A heavy lid turns on two of these, each bolted to its back. The datum is the hinge's axis.

With the lid shut, its back is a vertical face 24 mm in front of the axis, with M5 threads 28 and 50 above it, 8.2 deep. The screws are 20 long. The pin is 10 mm and runs in two flanged bushes, pressed in from both sides: 16 outside, 7 long in their seat, flange 22 × 3. The fork on the deck has its inner faces 26.4 apart, and 0.2 of play is wanted on each side. The fork's base lies 14 below the axis. The lid opens 38°, its front rising.

When it hits its end stops, the pin pulls each lug away from the lid with about 500 N. There is some electrolyte about. 240 a year.

From the fork's 26.4, two flanges and the play leave a width of 20. The bushes fill 14 of that.

Round the 16 bore I put a radius of 13: 5 mm of wall for the press fit, and 1 mm of room above the fork's base. From there a foot 13 thick runs up the lid's back to 60 above the axis, 10 past the upper screw. The screws keep 7 mm in the threads.

The pull bends the foot at the lower screw: 500 × 28 = 14,000 N mm. Less the 5.5 hole, the section is 14.5 × 13, or 408 mm³, so 34 MPa. A fillet of 6 eases the corner between foot and barrel.

6061 flat bar is strong enough. Outline and bore are milled in one clamping, which keeps the axis parallel to the mounting face. Anodising protects it.

The part in OpenSCAD (millimetres):

```openscad
// Hinge lug. Bolts to the lid's back; the hinge's axis is x.

$fn = 96;
eps = 0.01;

CLEAR = 5.5;  // M5, ISO 273, medium
HINGE_BACK = 24;
LUG_W = 20;
LUG_R = 13;
LUG_FOOT = 13;
LUG_H = 60;
LUG_SCREWS = [28, 50];
LUG_FILLET = 6;
HINGE_BUSH = 16;  // outer diameter

face = LUG_FOOT - HINGE_BACK;

// Seen along the hinge's axis: y to the right, z up.
module side() {
    difference() {
        union() {
            polygon(concat(
                [[-HINGE_BACK, -LUG_R], [0, -LUG_R], [0, LUG_R]],
                [for (a = [270 : -3.75 : 180])
                    [face + LUG_FILLET + LUG_FILLET * cos(a),
                     LUG_R + LUG_FILLET + LUG_FILLET * sin(a)]],
                [[face, LUG_H], [-HINGE_BACK, LUG_H]]
            ));
            circle(r = LUG_R);
        }
        circle(d = HINGE_BUSH);
    }
}

module lug_holes() {
    for (up = LUG_SCREWS)
        translate([0, face + eps, up])
            rotate([90, 0, 0])
                cylinder(d = CLEAR, h = LUG_FOOT + 2 * eps);
}

module lug() {
    difference() {
        rotate([90, 0, 90])
            linear_extrude(height = LUG_W, center = true)
                side();
        lug_holes();
    }
}

lug();
```
